When a short circuit occurs behind our 230 V main breaker, each pole diverts the current through a resistor for about 30 ms while a smaller breaker clears it. Please design the resistor's conductor. It must hold a dead short to about 400 A, but a C25 breaker needs 250 A to trip at once.

It goes round an upright ceramic former, 4.4 mm thick, 25.2 mm deep with round edges, and 24 mm high. Measure from the former's centre and lower end, seen from the front. Ceramic shells leave a space of 7.5 by 28.3 mm, open at both ends and at the upper front left corner.

The lower end joins a steel strip. Its upright back face is 2 mm ahead, from 0.9 to 9.9 mm below the former. The upper end enters a 1.5 mm hole, 2.95 mm left and 22.6 mm up, in a strap that lies 16 to 17.5 mm ahead. A blade covers the front of that hole.

Quantity: 180,000 a year.

The two currents bracket the resistance: 230 V / 400 A is 0.58 ohm and 230 V / 250 A is 0.92 ohm. I chose 0.60 ohm, which leaves room for the resistance of the building's cables.

Nichrome wire of 1.4 mm gives this in 0.84 m: 1.1 µΩm × 0.84 m / 1.54 mm². Copper of that section would need over 50 m. A dead short puts in 383² × 0.6 × 0.03 s = 2.6 kJ. The 10.8 g of wire would rise by about 540 K if it kept all of it, which nichrome stands.

The wire is bent into 13.5 turns at 1.6 mm pitch. They take 23 mm of the former's 24 and leave 0.2 mm between bare turns. The half turn brings the ends out on opposite sides, the upper one in line with its hole.

The lower end bends down at an inside radius of one wire diameter and lies 5.9 mm along the steel strip. The upper end stops 0.2 mm inside the strap's front face, clear of the blade.

CAD program (CadQuery, mm):

```python
"""Resistor winding. Its foot laps the back of the steel strip (the runner); its upper end sits in a hole of the heat strap.

The origin is on the former's centre line, 1 mm above its lower end; X points right, Y back and Z up.
"""

import cadquery as cq

PLAY = 0.1
TONGUE_T = 2
BIMETAL_U = 35.5
BRACKET_Z = 95
RUNNER_T = 1
TAIL_Z = BRACKET_Z - (TONGUE_T + RUNNER_T) / 2
RUNNER = [(3.2, 21), (3.2, 40.8), (11, 43.6), (20.5, 58), (20.5, 69.5), (10.5, 76), (10.5, TAIL_Z), (30, TAIL_Z)]
RESISTOR_U = 18
RESISTOR_WIRE = 1.4
RESISTOR_PITCH = 1.6
RESISTOR_BENDS = 27
FORMER_T = 4.4
FORMER_FLAT = 20.8
RESISTOR_BEND = 2.1
RESISTOR_FOOT = 8
RESISTOR_R, RESISTOR_LEAD = (FORMER_T + RESISTOR_WIRE + PLAY) / 2, BIMETAL_U - 2 * PLAY - RESISTOR_U
RESISTOR_TOP, FOOT_Y = RESISTOR_BENDS * RESISTOR_PITCH / 2, RESISTOR_U - RUNNER[3][0] + (RUNNER_T + RESISTOR_WIRE) / 2


def coil_arc(diameter, radius, pitch, angle):
    """Part of a right-handed turn, from the x axis."""
    path = cq.Wire.makeHelix(pitch, pitch * angle / 360, radius)
    return cq.Workplane("XZ").center(radius, 0).circle(diameter / 2).sweep(path, isFrenet=True)


r, half, rise = RESISTOR_R, FORMER_FLAT / 2, RESISTOR_PITCH / 2
arc = coil_arc(RESISTOR_WIRE, r, RESISTOR_PITCH, 180).translate((0, half, 0))
straight = cq.Workplane("XZ", origin=(r, half, 0)).circle(RESISTOR_WIRE / 2).extrude(FORMER_FLAT)
half_turn = straight.union(arc)

foot_path = (
    cq.Workplane("YZ", origin=(r, 0, 0))
    .moveTo(FOOT_Y, -RESISTOR_FOOT)
    .lineTo(FOOT_Y, -RESISTOR_BEND)
    .tangentArcPoint((RESISTOR_BEND, RESISTOR_BEND))
    .lineTo(half, 0)
)
foot = cq.Workplane("XY", origin=(r, FOOT_Y, -RESISTOR_FOOT)).circle(RESISTOR_WIRE / 2).sweep(foot_path)
lead = (
    cq.Workplane("XZ", origin=(-r, half, RESISTOR_TOP))
    .circle(RESISTOR_WIRE / 2)
    .extrude(half + RESISTOR_LEAD)
)

winding = foot.union(arc)
for n in range(1, RESISTOR_BENDS):
    winding = winding.union(half_turn.rotate((0, 0, 0), (0, 0, 1), 180 * (n % 2)).translate((0, 0, n * rise)))

result = winding.union(lead)
```
